- Holds two plates of a quadcopter frame 18 mm apart; three per aircraft, 900 a year.
- Datum: the post's axis and lower end.
- An M2 × 6 screw enters each end. The lower one passes 1.5 mm of plate, the upper one 2.5 mm.
- Printed sleeves slide over the post from above and carry the camera or an antenna. At the camera, its side is only 3 mm from the post's axis, and the sleeve's wall must fit in between.
- Load: screw tension, and 1.1 N along the axis when the aircraft lies upside down. Sideways knocks in crashes.
- Aim for under 0.5 g each.

It is a round part with threads on its axis, so it is turned from bar. Aluminium 6061-T6 gives about 125 mm³ × 2.7 = 0.34 g; steel would weigh almost 1 g.

The diameter is 3.5 mm. That leaves 0.75 mm of metal outside the M2 thread, and 1.25 mm between post and camera for the sleeve.

A 1.6 mm hole runs right through and serves as the tapping hole for both ends. Each thread is 5.5 mm deep. The lower screw enters by 4.5 mm and the upper by 3.5 mm, so neither runs out of thread before it clamps.

Chamfers of 0.3 mm on the outer edges help the sleeves on. The posts are anodised black.

The part in FreeCAD (millimetres):

```python
"""Post. Tapped M2 from both ends, into one through hole."""

import FreeCAD as App
import Part
from FreeCAD import Vector

POST_D, POST_L, POST_THREAD, POST_CHAMFER = 3.5, 18, 5.5, 0.3
M2 = 2
M2_PITCH = 0.4

post = Part.makeCylinder(POST_D / 2, POST_L)
post = post.makeChamfer(POST_CHAMFER, [e for e in post.Edges if isinstance(e.Curve, Part.Circle)])
post = post.cut(Part.makeCylinder((M2 - M2_PITCH) / 2, POST_L + 2, Vector(0, 0, -1)))
for z in (0, POST_L - POST_THREAD):
    post = post.cut(Part.makeCylinder(M2 / 2, POST_THREAD, Vector(0, 0, z)))

result = post.removeSplitter()
Part.show(result)
```
